A motor drive in a prosthetic shank has a slot in its lower face, through which the motor's leads come out. The part closes the slot and guides the leads forward and down at 45°, into a heat-shrink sleeve that seals them.

Datum: the drive's lower face and its screw axis.
- Slot: 9 mm fore and aft, 14 across, through a 2 mm floor, centred 17 mm forward of the axis.
- Two M2 threads, 17 mm forward and 11 to each side.
- Leads: three of 1.8 mm and one of 2.5 mm. Their plugs are already fitted and pass the slot, but no small tube.
- Sleeve: 16 mm bore before shrinking, 10 long.
- The face is flat to 23.5 mm from the axis; from there a 4 mm chamfer rises to the drive's side.
- A moving nut comes up under the face. Its body, 19 mm wide, enters the drive through a 20 mm hole round the axis. Its four screw heads, 5.7 mm wide, 12 mm fore and aft of the axis and 3.5 to each side, come to 3.5 mm below the face; its flange, out to 15 mm from the axis, to 5.1 mm; the rod that carries it, out to 15.5 mm, to 9.1 mm. Anything flat on the face may be 3 mm thick.
- Splashes and street grit; the drive swings about 5°.
- 60 a year.

Since the plugs cannot be threaded through a tube, the spout is slit along its whole length. The slit is 2.6 mm wide, so the thickest lead, 2.5 mm, can be laid in from the side. The sleeve then closes it round the tube's free end, but not at the top. With 6 mm of its length on the tube and 4 on the leads, it leaves nearly 2 mm of the slit open, and at the face the tube's bore reaches 24.2 mm forward, 0.7 mm past the flat. As drawn, splashes and grit get in there. Neutral-cure silicone must go thinly under the flange before it is screwed on and, once the sleeve is shrunk on, fill the slit above it and the gap up to the chamfer. At the flange's rear edge it must be wiped off flush, since the nut's body passes 1.25 mm from there.

A 2 mm flange, 12.5 × 27 mm, covers the slot and takes the two M2 screws in 2.4 mm holes. Above it a split bush of 8.7 mm stands in the 9 mm slot and lines it, so the leads do not rub on the metal edge. Its 7 mm bore holds the bundle.

Below the flange a tube of 10.5 mm outside and 8 mm bore runs out at 45°. It ends 13 mm along its axis from the drive's face, which leaves a round end for the sleeve to grip. At 15 mm from the screw axis its underside is 3.9 mm below the face, 1.2 mm above the nut's flange at its highest.

A slanted tube, a flange and a slit in one piece would need a mould with slides. Printing in PA12 makes it without tools, and the nylon is tough enough for the thin walls.

CAD program (build123d, mm):

```python
"""Cable spout. Closes the slot in the drive's lower face and leads the motor's wires out, forward and down. They are laid in through its slit.

Z runs up along the screw axis and X forward; the drive's lower face lies at z = -58.
"""

import math
from build123d import *

def polar(radius, angle):
    return radius * math.cos(math.radians(angle)), radius * math.sin(math.radians(angle))


CLEARANCE = {2: 2.4, 2.5: 2.9, 3: 3.4, 4: 4.5, 5: 5.5}
PANEL_PLAY = 0.3
COVER_FOOT = -58
COVER_FLOOR = 2
LEAD_SLOT, LEAD_SLOT_X, LEAD_BUNDLE = (14, 9), 17, 7  # the motor's plugs pass through it
SPOUT, SPOUT_SLOPE, SPOUT_X, SPOUT_FLANGE, SPOUT_SCREWS = (10.5, 8, 13), 45, 18.5, (12.5, 27, 2), 22
SPOUT_SLIT = 2.6
UP = (Align.CENTER, Align.CENTER, Align.MIN)
DOWN = (Align.CENTER, Align.CENTER, Align.MAX)


def drilled(d, depth):
    Cylinder(d / 2, depth, align=DOWN, mode=Mode.SUBTRACT)


def tube(bore, outside, length, edge=0.0):
    with BuildPart() as part:
        Cylinder(outside / 2, length, align=UP)
        Cylinder(bore / 2, length, align=UP, mode=Mode.SUBTRACT)
        if edge:
            chamfer(part.edges().filter_by(GeomType.CIRCLE), edge)
    return part.part


def spout_screw_spots():
    return [(LEAD_SLOT_X, way * SPOUT_SCREWS / 2) for way in (-1, 1)]


SPOUT_AXIS = Plane((SPOUT_X, 0, COVER_FOOT), z_dir=(polar(1, SPOUT_SLOPE)[0], 0, -polar(1, SPOUT_SLOPE)[1]))

(outside, bore, length), (long, wide, thick) = SPOUT, SPOUT_FLANGE
with BuildPart() as spout:
    with BuildSketch(Plane.XY.offset(COVER_FOOT)):
        with Locations((LEAD_SLOT_X, 0)):
            RectangleRounded(long, wide, 5)
    extrude(amount=-thick)
    with Locations(SPOUT_AXIS):
        Cylinder(outside / 2, 2 * length)
        Cylinder(bore / 2, 2 * length, mode=Mode.SUBTRACT)
    split(bisect_by=Plane.XY.offset(COVER_FOOT), keep=Keep.BOTTOM)
    with Locations((LEAD_SLOT_X, 0, COVER_FOOT - 1)):  # the bush that lines the slot
        add(tube(LEAD_BUNDLE, LEAD_SLOT[1] - PANEL_PLAY, COVER_FLOOR + 1))
        Box(2 * length, SPOUT_SLIT, 2 * COVER_FLOOR + 3, align=(Align.MIN, Align.CENTER, Align.CENTER), mode=Mode.SUBTRACT)
    with Locations(Pos(SPOUT_X, 0, COVER_FOOT) * Rot(0, SPOUT_SLOPE, 0)):
        Box(length, SPOUT_SLIT, outside, align=(Align.MIN, Align.CENTER, Align.MIN), mode=Mode.SUBTRACT)
    with Locations(*[(*spot, COVER_FOOT) for spot in spout_screw_spots()]):
        drilled(CLEARANCE[2], thick)

result = spout.part
```
